In our servo drive a power board faces an earthed aluminium base, 11.3 mm away. The bus reaches 380 V when the motor brakes. If a part leans over or a lead is left long, it must not find the metal.

Measure y up from the drive's lower end and z from the cabinet wall. Screen the base over y 13–145, z 46–56, and over y 99–145, z 9–56. Keep off the raised semiconductor seat, y 8.5–89, z 20–44 with corners of 2 mm radius, which must stay bare for cooling, and off three round bosses, 6.8 mm in diameter at the base, at (7.5,54), (92,11) and (153,11). The base is flat from z 7 to 59.

It stays in place for the drive's life, close to parts at nearly 100 °C. 20,000 a year.

Air alone would do while every part stands straight; this is the barrier for when one doesn't. A flat film takes almost none of the 11.3 mm gap and needs only a cutting die.

The film is flame-retardant polycarbonate, 0.4 mm thick. At a cautious 15 kV/mm it withstands 6 kV, far above 380 V, and it bears the heat. Adhesive holds it to the base, so it needs no holes.

Its outline covers both areas in one piece: a strip above the semiconductor seat that widens into a panel beside it, 135.5 x 51 mm overall. The edge keeps 0.5 mm off the seat, so film never creeps under a cooled face. A step at the lower inside corner passes the boss at (92,11) with 1.6 mm to spare, and the ends stop short of the other two. Corners have a 1.5 mm radius, which makes them less likely to peel.

The part in CadQuery (millimetres):

```python
"""Insulating sheet. Between the power board's parts and the base of the heat sink.

x and y are the drive's y and z; the face at z = FILM_T is the one glued to the base."""

import cadquery as cq

SEAT = (8.5, 89, 20, 44)                # milled seat of module and bridge
FILM_T, FILM = 0.4, (11.5, 147, 7, 58)

FILM_OUTLINE = [(SEAT[1] + 8, FILM[2]), (FILM[1], FILM[2]), (FILM[1], FILM[3]), (FILM[0], FILM[3]), (FILM[0], SEAT[3] + 0.5), (SEAT[1] + 0.5, SEAT[3] + 0.5),
                (SEAT[1] + 0.5, SEAT[2] - 4), (SEAT[1] + 8, SEAT[2] - 4)]

film = cq.Workplane("XY").polyline(FILM_OUTLINE).close().extrude(FILM_T).edges("|Z").fillet(1.5)

result = film
```
